On a folding drone, the rear left arm turns on an upright pin in a lug of the belly shell, and this part covers that hinge and holds the pin's upper end. Take the pin's axis at the lug's top face as zero, with x outboard, y aft and z up, in mm. The pin's round head is 6.5 across and lies at z 0.7 to 1.4; a hand on the arm pushes it sideways with up to 45 N. A boss of the lug, 3.6 across, rises to z 1.5 at x −2.3, y 8 and takes a 1.7 mm tapping screw with a 3.2 mm head. The lug reaches x 5 and runs from y −8.5 to 14.4 along the body's side. Above z 0 that side is the middle frame's wall, at x −4.9 by the lug's front end, −5.35 beside the pin and −6.6 by the rear end. The arm turns under the cap with its top at z −0.3. Propeller tips pass close by, so stay below z 8. Yearly need: 100,000, for use outdoors in dry weather.

The 45 N is the load that matters, and a small screw shouldn't carry it in shear. So the cap drops over the lug's boss with a 3.7 mm socket and leans on the middle frame with two ribs, and these take most of the side force while the screw clamps the cap down. The socket's wall is 0.95 mm, and 1.0 mm of floor lies under the screw's head, which sinks into a 3.4 mm well.

The pin's head sits in a 6.6 mm bore with a ring of about 1 mm round it. Both sockets widen at the mouth, so the cap finds pin and boss together.

The boss alone wouldn't hold the pin firmly. It is round and 8.3 mm from the pin, so 45 N turns the cap about it with up to 375 N mm, while 100 N of clamping, at a friction of 0.3 and 6 mm out, holds only 180 N mm. The cap's inner wall stands 0.4 mm off the middle frame, so the pin's head could move 0.5 mm before the cap's rear end met the frame. So two ribs on that wall, 1 mm wide and 2.4 mm high, close the gap to about 0.05 mm at the cap's front and rear ends, where the end walls back them. The pin's head can then move the cap only about 0.2 mm, the socket's play included. The ribs' tops are bevelled, because the middle frame comes down between the caps after they are screwed on.

On a push inboard, the front rib bears 15.5 mm ahead of the boss, takes 24 N and leaves 23 N on the boss. On a push outboard, the rear rib bears only 5.5 mm behind the boss. The clamping holds 180 of the 375 N mm, so the rib takes 195 / 5.5 = 35 N, and the boss 45 + 35 = 80 N.

The boss is a post that stands on the lug's floor at z −9.5, and 80 N at 10.3 mm would bend it alone at about 145 MPa. But a 1 mm rib of the belly shell, nearly as high as the lug, ties it to the lug's outer rear wall and runs mostly along x. By a hand sum, post, rib and wall together bend at about 45 MPa, and PC-ABS yields at about 55. Fore and aft, the boss may have to take all 45 N, which gives about 20 MPa.

The weak spot is the clamping, since plastic creeps under a screw. With half of it gone, the push outboard gives about 50 MPa. With all of it gone, the boss takes about 110 N at about 60 MPa, which is past yield. So the first mouldings have to be tried with 45 N outboard after warm storage.

Outside, the cap follows the lug's outline and ends 7 mm above it, with bevelled upper edges under the propeller's path. Walls are 1.1 mm. I mould it in PC-ABS. Every hole and socket runs upright, so a plain two-part mould without slides makes it.

The part in CadQuery (millimetres):

```python
"""Left hinge cap, in the aircraft's coordinates: the brief's zero lies at (28.5, 32, 18.5), and the axes point the same way."""

import math
import cadquery as cq

WALL = 1.1
DRAFT = math.tan(math.radians(1))
SEAM = 18.5  # seam of middle frame and belly shell
FLANK = [(24.5, 12), (23, 40), (19.1, 70)]
BOSS_D = 3.6
CLEAR_D = 1.9
LUG = [(30, 24.2, 4), (33.5, 29.5, 6), (32.8, 37, 8), (28, 44.6, 5)]
CAP_TOP = 25.5
CAP_SCREW, CAP_SPIGOT, CAP_FLOOR = (26.2, 40.0), 1.5, 1.0
CAP_RIBS, RIB_REACH = [(24.0, 25.0), (44.7, 45.7)], 0.23  # y from and to; how far inside flank() they reach, 0.05 short of the middle frame
HINGE_X = 28.5
REAR = dict(y=32.0, lug=7.9)
BARREL_H = 8.0
LUG_T = 2.3
LUG_GAP = 0.15
CAM_D = 6.5


def outline(corners, z=0.0, inset=0.0):
    """A closed wire through corners (x, y, radius), moved inward by inset."""
    if sum(a[0] * b[1] - b[0] * a[1] for a, b in zip(corners, corners[1:] + corners[:1])) < 0:
        corners = corners[::-1]
    points, bends = [cq.Vector(x, y, z) for x, y, _ in corners], []
    for k, (p, (_, _, r)) in enumerate(zip(points, corners)):
        u = (p - points[k - 1]).normalized()
        v = (points[(k + 1) % len(points)] - p).normalized()
        turn = math.atan2(u.cross(v).z, u.dot(v))
        p = p + cq.Vector(-u.y - v.y, u.x + v.x, 0) * (inset / (1 + math.cos(turn)))
        run = max(r - math.copysign(1, turn) * inset, 0.15) * math.tan(abs(turn) / 2) if r else 0
        bends.append((p - u * run, u, p + v * run, r))
    edges = []
    for (start, way, end, r), following in zip(bends, bends[1:] + bends[:1]):
        if r:
            edges.append(cq.Edge.makeTangentArc(start, way, end))
        edges.append(cq.Edge.makeLine(end, following[0]))
    return cq.Wire.assembleEdges(edges)


def slab(corners, *levels):
    """An outline raised through levels (height, inset): a drafted, stepped or bevelled extrusion."""
    wires = [outline(corners, z, inset) for z, inset in levels]
    return cq.Workplane(obj=cq.Solid.makeLoft(wires, True))


def lathed(*profile, at=(0, 0)):
    """A round body through (diameter, height) pairs, its axis upright through a point."""
    points = [(0, profile[0][1]), *((d / 2, z) for d, z in profile), (0, profile[-1][1])]
    return cq.Workplane("XZ", origin=(*at, 0)).polyline(points).close().revolve(360, (0, 0), (0, 1))


def rod(d, z0, z1, at=(0, 0), draft=0.0):
    """A cylinder, or a cone that narrows from z0 to z1."""
    return lathed((d, z0), (d - 2 * draft * abs(z1 - z0), z1), at=at)


def flank(y):
    """Half the body's width behind the shoulders, 23 mm above SEAM, where it is widest."""
    (x0, y0), (x1, y1) = FLANK[:2] if y < FLANK[1][1] else FLANK[1:]
    return x0 + (x1 - x0) * (y - y0) / (y1 - y0)


def pin_socket(arm, top, ceiling):
    """The cap's ring round the pin's head, and the bore in it"""
    at, roof = (HINGE_X, arm["y"]), arm["lug"] + LUG_T + BARREL_H + 2 * LUG_GAP
    bore = lathed(
        (CAM_D + 0.7, roof - 0.1),
        (CAM_D + 0.1, roof + 0.2),
        (CAM_D + 0.1 - 2 * DRAFT * (ceiling - roof), ceiling),
        at=at,
    )
    # the bore's draft is measured from the roof, its straight run starts 0.2 above
    return rod(CAM_D + 2.2, roof, top, at=at, draft=-DRAFT), bore


def hinge_cap_body(t=0.0):
    y0, y1 = LUG[0][1] - 0.6, LUG[-1][1] + 1.5
    plan = [(flank(y0) + 0.1, y0, 0), *LUG, (flank(y1) + 0.1, y1, 0), (FLANK[1][0] + 0.1, FLANK[1][1], 0)]
    return slab(
        plan,
        (SEAM - t, t),
        (CAP_TOP - 2.6 - 0.2 * t, t + 0.15),
        (CAP_TOP - 0.9 - 0.6 * t, 0.6 + 0.8 * t),
        (CAP_TOP - t, 1.5 + 0.4 * t),
    )


def make_hinge_cap_left():
    boss, bore = pin_socket(REAR, CAP_TOP - WALL / 2, CAP_TOP - WALL)
    screw_boss = rod(BOSS_D + 2, SEAM, CAP_TOP, at=CAP_SCREW, draft=-DRAFT)
    spigot = SEAM + CAP_SPIGOT
    screw_hole = lathed(
        (BOSS_D + 0.7, SEAM - 0.1),
        (BOSS_D + 0.1, SEAM + 0.2),
        (BOSS_D + 0.1, spigot),
        (CLEAR_D, spigot),
        (CLEAR_D, spigot + CAP_FLOOR),
        (3.4, spigot + CAP_FLOOR),
        (3.55, CAP_TOP + 0.1),
        at=CAP_SCREW,
    )
    part = (
        hinge_cap_body()
        .cut(hinge_cap_body(WALL))
        .union(boss.intersect(hinge_cap_body(WALL / 2)))
        .union(screw_boss.intersect(hinge_cap_body(WALL / 2)))
        .cut(bore)
        .cut(screw_hole)
    )
    for y0, y1 in CAP_RIBS:  # they lean on the middle frame and keep the cap from turning about the boss
        rib = [(flank(y0) - RIB_REACH, y0, 0), (flank(y0) + 0.9, y0, 0), (flank(y1) + 0.9, y1, 0), (flank(y1) - RIB_REACH, y1, 0)]
        part = part.union(slab(rib, (SEAM, 0), (SEAM + 2, 2 * DRAFT), (SEAM + 2.4, 0.3)))
    return part


result = make_hinge_cap_left()
```
